This upper shell of a hand-held digital syringe holds the glass barrel and frames the display. In mm, x from the nose, y rearward from the barrel's axis, z from the underside; axis at z=36.5.
- Barrel, 6.6 to 7.8 diameter, lifts out upward. Its 13x2.2 flange seats at x=75.5; a wire spring, 0.8 tails at x=92.5, y=±7.75, pushes it forward with 6 N.
- An 11.8 carrier, with a 13 thread from x=113.5, slides on the axis behind x=94; its stop ring lands at x=114.9.
- Clip, x=18.5 to 28.8, on a 2 mm pin along x at y=5.9, z=33.6.
- Crosswise pins: clamp 2 mm, x=39.5, z=29.2; latch 1.5 mm, x=77.3, z=32.4.
- Face leaning 15.5°: window 30x11.2 at x=47, z=22.2; 4.4 keys at (69.3,26), (80,26), (69.3,18.6).
- Lower shell: seam z=10.3 to 23; 2.2x16 screws at (35.5,-5.6), (96,-5.7), (88,5.5).
- Slide bearings, 3 thick, tops z=27.4, each with a slot 1.45 wide and 1.5 deep in its top at y=4.7, from x=74 and x=105.5, held down; slide's end, x=10.5, overruns under 0.3.
- Board, y=-3.2 to -2.2, top z=28.3; display 32 wide behind the window, top z=27.6; brake with 5.5 pads, crosswise at x=96, z=19.
- Clip spring's 0.8 leg stands at x=26.4, y=4; latch's 3.4 coil spring at x=84, y=9.9, from z=26.2.
- Ethanol-wiped; 2,000 yearly.

Holding a barrel that must lift straight out decides the top. Three cradles, each 1.4 mm wide, end at least 1.6 mm below the barrel's axis, so nothing hooks over it. The last one is also the flange's shoulder, with a 45° relief for the flange's root. A 13.2 mm wide pocket centres the 13 mm flange whatever the barrel's diameter. Behind it a channel of 6.7 mm radius leaves the carrier 0.8 mm below and at the sides; at the rear end a 7 mm radius leaves its thread 0.5 mm.

The shell is injection moulded in ABS with 2 mm walls, because curved skin, cradles, lugs and bosses then come in one piece. Slides form the window, key and pin holes; the 0.85 mm spring holes are drilled afterwards. Clip and clamp pins run in 2.1 mm holes, while the latch's 1.5 mm pin is pressed into 1.48 mm.

Inside, two ribs press on the bearings with 0.03 mm of overlap, so closing the case takes out their lift. Another rib stops the slide after 0.2 mm of overrun.

CAD program (build123d, mm):

```python
"""Cover."""

from functools import cache
from math import hypot, radians, tan
from build123d import *

AXIS = 36.5  # height of barrel, carrier and knob
STROKE = 60
OVERTRAVEL = 1
BARREL_D, FLANGE_D, FLANGE_T, FLANGE_ROOT = 7.7, 13, 2.2, 0.5
FLANGE_X = 75.5
LENGTH, WALL, SPLIT, DECK = 115, 2, 23, 31.2
FACE_Y, FACE_Z, FACE_LEAN, APRON = -11, 32, 15.5, 5
DRAFT, RIB_DRAFT, RIB = tan(radians(1)), tan(radians(0.6)), 1.4
SEAM_GAP, LIP = 0.35, 1.5
TOP = [(-4, 31.5), (48, 31.5), (60, 32.8), (68, 35.2), (77, 38), (85, 39.9), (94, 40.7), (101, 40.5), (108, 39.4), (119, 35.6)]
CROWN = [(-4, 0.2), (40, 0.2), (62, 1.8), (78, 1.8), (95, 1.2), (119, 0.8)]
BACK = [(-4, 8), (40, 8), (52, 8.8), (61, 10.3), (69, 11.9), (77, 12.9), (88, 13), (103, 13), (110, 14.8), (119, 15)]
SEAM = [(-4, 10.3), (50, 10.3), (62, 10.9), (70, 12.4), (78, 15.2), (85, 18.6), (91, SPLIT), (96, 27.5)]
SCOOP = [(91, -13.6), (98, -11.9), (105, -10.2), (110, -10.7), (114.5, -13.3), (119, -17)]
EDGE_R = 0.6
CHANNEL_R = 6.7
RELIEF_R = 7
CRADLES, CRADLE_TOP = (9, 63, FLANGE_X - RIB), 34.9
POCKET_R = FLANGE_D / 2 + 0.1  # the flange's pocket keeps a 6.6 barrel in line with the collet
WINDOW_X = 47
WINDOW_Z = 22.2
WINDOW_W = 30
WINDOW_H = 11.2
PANE = 1
KEYS, SET_KEY = [(69.3, 26), (80, 26)], (69.3, 18.6)
ALL_KEYS = [*KEYS, SET_KEY]
KEY_D = 4.4
KEY_FLANGE = 5.8
DISH_D = 6.6
DISPLAY_W, DISPLAY_TOP = 32, 27.7
SCREWS, BOSS_L = [(35.5, -5.6, 5), (96, -5.7, 11.5), (88, 5.5, 11)], 10  # x, y and seat of the head
HOOKS = (18.5, 27)
HOOK_T = 1.8
CLIP_Y = 5.9
CLIP_Z = 33.6
CLIP_PIN_L = 16
LUG_R = 2
LUG_W = 2.6
PADDLE_LEAN = 37
TORSION_R = 1.9
TORSION_TURNS = 6
TORSION_PITCH = 0.85
TORSION_LEGS = (6, 6.5)
CLIP_X, TORSION_WRAP = (sum(HOOKS) + HOOK_T) / 2, 360 * TORSION_TURNS + 180 - PADDLE_LEAN
TORSION_X = CLIP_X + TORSION_PITCH * TORSION_WRAP / 720
PIN_HOLE = 1.48
ROLL_EYE = 2.1
HINGE_X = 39.5
HINGE_Z = 29.2
KNUCKLE_R = 2.2
KNUCKLE_Y = (4, 6.6)
ARCH_X = (62.5, 75.2)
ARCH_R = 6.1
ARCH_FOOT = 35
LATCH_X = 77.3
LATCH_Y = 9.9
LATCH_Z = 32.4
LATCH_W = 3
LATCH_FLOOR = 30.2
LATCH_END = 90
LATCH_SPRING_X = 84
WELL_Z = 26.2
LATCH_COIL_D = 3.4
WIRE_X = 92.5
WIRE_Y = 7.75
WIRE_Z = 41.6
WIRE_NOTCH = 1.9
WIRE_TAIL = 7.5
WIRE_HOLE = 0.85
SLIDE_X = 10.5
SLIDE_Z = 13
SLIDE_H = 12
DOG_L = 2.5
BEARINGS = (SLIDE_X + DOG_L + STROKE + OVERTRAVEL, 105.5)
BEARING_T = 3
BEARING_TOP = 27.4
KEYWAY_Y = 4.7
KEYWAY_DEPTH = 1.5
OVERRUN = 0.2  # with the ring backed off, the cover stops the slide before the plunger meets the needle
BRAKE_X = 96
BRAKE_Z = 19
BRAKE_NUT = 5.5
BOARD_Y = -2.2
BOARD_Z = 10.6
BOARD_H = 17.7
BOARD_T = 1
FACE_SLOPE = tan(radians(FACE_LEAN))


def face_y(z, inward=0):
    """Where the sloping display face lies at height z."""
    return FACE_Y - FACE_SLOPE * (FACE_Z - z) + inward * hypot(1, FACE_SLOPE)


def curve(table, x, inward=0):
    """A smooth outline through the table that never overshoots it, moved square to itself by inward."""
    rates = [(v1 - v0) / (x1 - x0) for (x0, v0), (x1, v1) in zip(table, table[1:])]
    slopes = [rates[0], *(2 * p * q / (p + q) if p * q > 0 else 0 for p, q in zip(rates, rates[1:])), rates[-1]]
    k = sum(x > row[0] for row in table[1:-1])
    (x0, v0), (x1, v1) = table[k:k + 2]
    t = (x - x0) / (x1 - x0)
    value = v0 + (v1 - v0) * t * t * (3 - 2 * t) + (x1 - x0) * t * (1 - t) * ((1 - t) * slopes[k] - t * slopes[k + 1])
    return value + inward * hypot(1, slopes[k] + t * (slopes[k + 1] - slopes[k]))


def box(x0, x1, y0, y1, z0, z1):
    return Solid.make_box(x1 - x0, y1 - y0, z1 - z0, Plane((x0, y0, z0)))


def rib(x0, x1, y0, y1, root, tip):
    """A rib or pocket of these sizes at its tip, with draft toward its root."""
    ring = lambda g, z: Wire.make_polygon([(x0 - g, y0 - g, z), (x1 + g, y0 - g, z), (x1 + g, y1 + g, z), (x0 - g, y1 + g, z)])
    return Solid.make_loft([ring(0, tip), ring(RIB_DRAFT * abs(root - tip), root)], True)


def peg(d, root, tip, draft=0.0):
    """A round boss or hole of diameter d at its tip."""
    way = Vector(tip) - Vector(root)
    plane = Plane(root, z_dir=way)
    return Solid.make_cone(d / 2 + draft * way.length, d / 2, way.length, plane) if draft else Solid.make_cylinder(d / 2, way.length, plane)


def trough(r, x0, x1, mouth):
    """A U about the syringe's axis, which opens with draft up or down to the height mouth."""
    w, crest = r + DRAFT * abs(mouth - AXIS), AXIS - r if mouth > AXIS else AXIS + r
    sides = Wire.make_polygon([(x0, r, AXIS), (x0, w, mouth), (x0, -w, mouth), (x0, -r, AXIS)], close=False)
    return Solid.extrude(Face(Wire([*sides.edges(), Edge.make_three_point_arc((x0, -r, AXIS), (x0, 0, crest), (x0, r, AXIS))])), (x1 - x0, 0, 0))


STATIONS = [-3 + 5 * k for k in range(25)]
FACE_PLANE = Plane((WINDOW_X, face_y(WINDOW_Z), WINDOW_Z), (1, 0, 0), (0, -1, FACE_SLOPE))


@cache
def cover_body(w=0):
    """The solid form of the cover, w under its skin: sloping face, crowned top and finger scoop."""
    sections, scoop = [], []
    for x in STATIONS:
        top, back = curve(TOP, x, -w), curve(BACK, x, -w)
        front, rear = Vector(x, face_y(top, w), top), Vector(x, back - DRAFT * (top - SPLIT), top)
        sides = Wire.make_polygon([front, (x, face_y(5, w), 5), (x, back + DRAFT * (SPLIT - 5), 5), rear], close=False)
        outline = Face(Wire([*sides.edges(), Edge.make_three_point_arc(rear, (front + rear) / 2 + (0, 0, curve(CROWN, x)), front)]))
        sections.append(outline.fillet_2d(max(1.1 - w, 0.4), [v for v in outline.vertices() if v.Z > SPLIT]).outer_wire())
    for x in range(88, 120, 2):
        y = curve([(88, -15.2), *SCOOP], x, w)
        scoop.append(Wire.make_polygon([(x, -25, 3), (x, y - 20 * DRAFT, 3), (x, y + 22 * DRAFT, 45), (x, -25, 45)]))
    with BuildPart() as body:
        with BuildSketch(Plane.XZ):
            Polygon((w - 0.1, 0), (LENGTH - w + SPLIT * DRAFT, 0), (LENGTH - w - SPLIT * DRAFT, 2 * SPLIT), (w + 0.4, 2 * SPLIT), align=None)
        extrude(amount=25, both=True)
        add(Solid.make_loft(sections), mode=Mode.INTERSECT)
        add(Solid.make_loft(scoop), mode=Mode.SUBTRACT)
        if not w:
            fillet(body.faces().sort_by(Axis.X)[0].edges().sort_by(Axis.Z)[1:], EDGE_R)
    return body.part


@cache
def above_seam(d):
    """All that lies more than d on the cover's side of the stepped seam."""
    with BuildPart() as zone:
        with BuildSketch(Plane.XZ):
            with BuildLine():
                seam = Spline(*[(x, curve(SEAM, x) + d) for x in range(-4, 97, 4)])
                Polyline(seam @ 1, (96, 60), (-40, 60), (-40, (seam @ 0).Y), seam @ 0)
            make_face()
        extrude(amount=50)
        split(bisect_by=FACE_PLANE.offset(d - APRON))
        add(box(-40, 160, -50, 50, SPLIT + d, 80))
    return zone.part


def top_cuts(w=0):
    """Deck, slot for the clamp's arch, and pockets for its knuckle, the latch and the latch's spring, grown by w."""
    well, thin = LATCH_COIL_D / 2 + 0.15 + 0.7 * w, 0.7 * w
    return [rib(-5, FLANGE_X + w, -4.6 - w, 25, 50, DECK - w), rib(ARCH_X[0] - 0.3 - w, FLANGE_X + w, -ARCH_R - 0.2 - w, 0, 50, DECK - w),
            rib(HINGE_X - 6.2 - thin, HINGE_X + 4 + thin, KNUCKLE_Y[0] - 0.1 - thin, KNUCKLE_Y[1] + 0.1 + thin, DECK + 1, HINGE_Z - KNUCKLE_R - 0.25 - thin),
            rib(FLANGE_X - 1 - w, LATCH_END + w, LATCH_Y - LATCH_W / 2 - 0.1 - w, LATCH_Y + LATCH_W / 2 + 0.1 + w, 50, LATCH_FLOOR - w),
            rib(LATCH_SPRING_X - well, LATCH_SPRING_X + well + 0.4, LATCH_Y - well, LATCH_Y + well, 50, WELL_Z - thin), rib(70, LATCH_END + w, LATCH_Y, 25, 50, 34.5)]


def key_seat(z):
    """The y of the pad against which a key's flange rests."""
    return round(face_y(z + KEY_FLANGE / 2, WALL) + 0.1, 1)


def face_holes():
    """The window's opening and its rebate, and the holes for the keys."""
    left, right, low, high = WINDOW_X - WINDOW_W / 2, WINDOW_X + WINDOW_W / 2, WINDOW_Z - WINDOW_H / 2, WINDOW_Z + WINDOW_H / 2
    return [box(left + 0.8, right - 0.8, -20, -8, low + 0.7, high - 1), box(left, right, -20, -8, low, high).split(FACE_PLANE.offset(-PANE - 0.1)),
            *[peg(KEY_D + 0.3, (x, -20, z), (x, -8, z)) for x, z in ALL_KEYS]]


def pin_holes():
    """For the pins of clamp, latch and clip."""
    return [peg(ROLL_EYE, (HINGE_X, -0.1, HINGE_Z), (HINGE_X, 20, HINGE_Z)), peg(PIN_HOLE, (LATCH_X, 4, LATCH_Z), (LATCH_X, 20, LATCH_Z)),
            peg(ROLL_EYE, (-20, CLIP_Y, CLIP_Z), (CLIP_X + CLIP_PIN_L / 2 + 0.5, CLIP_Y, CLIP_Z))]


@cache
def moulded_cover():
    near, far, back = BOARD_Y - BOARD_T, BOARD_Y, FLANGE_X + FLANGE_T + 0.4
    with BuildPart() as room:
        add(cover_body(WALL))
        add([*top_cuts(WALL), trough(CHANNEL_R + 1.6, FLANGE_X - 1.6, 120, 50), box(-5, 120, -20, 0, 32.3, 50), box(-5, 120, 0, 20, 38, 50),
             rib(LATCH_END, WIRE_X + 1.5, 0, 20, 50, WIRE_Z - WIRE_TAIL - 1.5)], mode=Mode.SUBTRACT)
    with BuildPart() as cover:
        add(cover_body() & above_seam(SEAM_GAP))
        add([room.part, cover_body(WALL / 2 - 0.05) - above_seam(LIP + 0.1)], mode=Mode.SUBTRACT)
        # Inside: key pads, screw bosses, combs for the board, ribs that place the display, press on the bearings, hold the brake and stop the slide
        add([rib(x - 3.5, x + 3.5, -18, key_seat(z) - 0.05, z + 4, z - 3.3) & cover_body(1.3) for x, z in ALL_KEYS])
        add([peg(4.4, (x, y, curve(TOP, x) - 1.5), (x, y, z + BOSS_L), RIB_DRAFT) & cover_body(1.3) for x, y, z in SCREWS])
        with BuildSketch(Plane.YZ, mode=Mode.PRIVATE) as slot:
            Polygon((near - 0.5, 26.4), (far + 0.4, 26.4), (far, 27.1), (far, BOARD_Z + BOARD_H + 0.15), (near - 0.1, BOARD_Z + BOARD_H + 0.15), (near - 0.1, 27.1), align=None)
        add([rib(x, x + RIB, near - 1, far + 1, DECK, 26.5) - Solid.extrude(slot.sketch.face(), (LENGTH, 0, 0)) for x in (11, 60)])
        add([rib(x - 0.6, x + 0.6, -18, -9.4, DECK, z) & cover_body(1.3) for x, z in ((WINDOW_X - DISPLAY_W / 2 - 0.8, 23), (WINDOW_X, DISPLAY_TOP), (WINDOW_X + DISPLAY_W / 2 + 0.8, 23))])
        add([rib(x - 1, x + BEARING_T + 1, KEYWAY_Y - RIB / 2, KEYWAY_Y + RIB / 2, DECK + 1, BEARING_TOP - KEYWAY_DEPTH - 0.03) for x in BEARINGS])
        add(rib(BRAKE_X - RIB / 2, BRAKE_X + RIB / 2, 1.5, 8.6, 39, BRAKE_Z + BRAKE_NUT / 2 + 0.15) & cover_body(1.3))
        add(rib(1.4, SLIDE_X - OVERRUN, -RIB / 2, RIB / 2, DECK, SLIDE_Z + SLIDE_H - 0.35 - 2.5) - box(0, WALL + 0.5, -2, 2, 0, SPLIT + LIP + 0.1))
        # Bosses under the deck for the clamp's pin and the leg of the clip's spring
        add([rib(HINGE_X - 2, HINGE_X + 2, -1.1, KNUCKLE_Y[0] - 0.5, DECK, HINGE_Z - 2), peg(3, (TORSION_X, CLIP_Y - TORSION_R, DECK), (TORSION_X, CLIP_Y - TORSION_R, 26), RIB_DRAFT)])
        # On top: cradles, lugs for the clip, pip for the latch spring, channel for the carrier, the flange's pocket and the ribs behind it
        add(top_cuts(), mode=Mode.SUBTRACT)
        add([rib(x, x + RIB, -4.4 if x < ARCH_X[0] else -ARCH_R - 0.4, 4.4, DECK - 1, CRADLE_TOP if x < ARCH_X[0] else ARCH_FOOT - 0.4) for x in CRADLES])
        for x in (HOOKS[0] - 0.15 - LUG_W, HOOKS[1] + HOOK_T + 0.15):
            add([box(x, x + LUG_W, CLIP_Y - LUG_R, CLIP_Y + LUG_R - 0.15, DECK - 1, CLIP_Z),
                 peg(2 * LUG_R, (x, CLIP_Y, CLIP_Z), (x + LUG_W, CLIP_Y, CLIP_Z)) & box(0, 50, 0, CLIP_Y + LUG_R - 0.15, DECK, 40)])
        add(peg(2.2, (LATCH_SPRING_X, LATCH_Y, WELL_Z - 1), (LATCH_SPRING_X, LATCH_Y, WELL_Z + 1.5)))
        add([peg(BARREL_D, (0, 0, AXIS), (80, 0, AXIS)), peg(BARREL_D, (FLANGE_X + 0.1, 0, AXIS), (FLANGE_X - FLANGE_ROOT - 0.1, 0, AXIS), 1),
             trough(POCKET_R, 70, 120, 50) & rib(FLANGE_X, 130, -20, 20, 50, AXIS - CHANNEL_R - 1), trough(CHANNEL_R, back, 120, 50), trough(RELIEF_R, 112.5, 120, 50)], mode=Mode.SUBTRACT)
        add([rib(back + 0.1, back + 1.3, *sides, 31.5, AXIS - 0.5) for sides in ((-7.2, -5.3), (5.3, 7.2))])
        add([rib(WIRE_X - 1.3, WIRE_X + 0.7, -WIRE_Y - 1.5, WIRE_Y + 0.9, 45, WIRE_Z - WIRE_NOTCH), rib(79, 81.3, -7.8, 0, 45, AXIS + 0.8),
             box(110, 120, -2.2, 2.2, 20, SLIDE_Z + SLIDE_H + 0.4)], mode=Mode.SUBTRACT)
        # Holes: window, keys, dish, pins, screws
        dish = Plane((KEYS[1][0], face_y(KEYS[1][1]), KEYS[1][1]), z_dir=FACE_PLANE.z_dir)
        add([*face_holes(), Solid.make_cone(DISH_D / 2 - 1.5, DISH_D / 2 + 0.5, 2, dish.offset(-1.5))], mode=Mode.SUBTRACT)
        add(pin_holes(), mode=Mode.SUBTRACT)
        add([peg(1.6, (x, y, z + BOSS_L), (x, y, z + BOSS_L + 7), DRAFT) for x, y, z in SCREWS], mode=Mode.SUBTRACT)
    return cover.part


with BuildPart() as cover:
    add(moulded_cover())
    add([peg(WIRE_HOLE, (WIRE_X, y, WIRE_Z), (WIRE_X, y, WIRE_Z - WIRE_TAIL - 0.3)) for y in (-WIRE_Y, WIRE_Y)], mode=Mode.SUBTRACT)
    add(peg(WIRE_HOLE, (TORSION_X, CLIP_Y - TORSION_R, CLIP_Z), (TORSION_X, CLIP_Y - TORSION_R, CLIP_Z - TORSION_LEGS[0] - 0.3)), mode=Mode.SUBTRACT)

result = cover.part
```
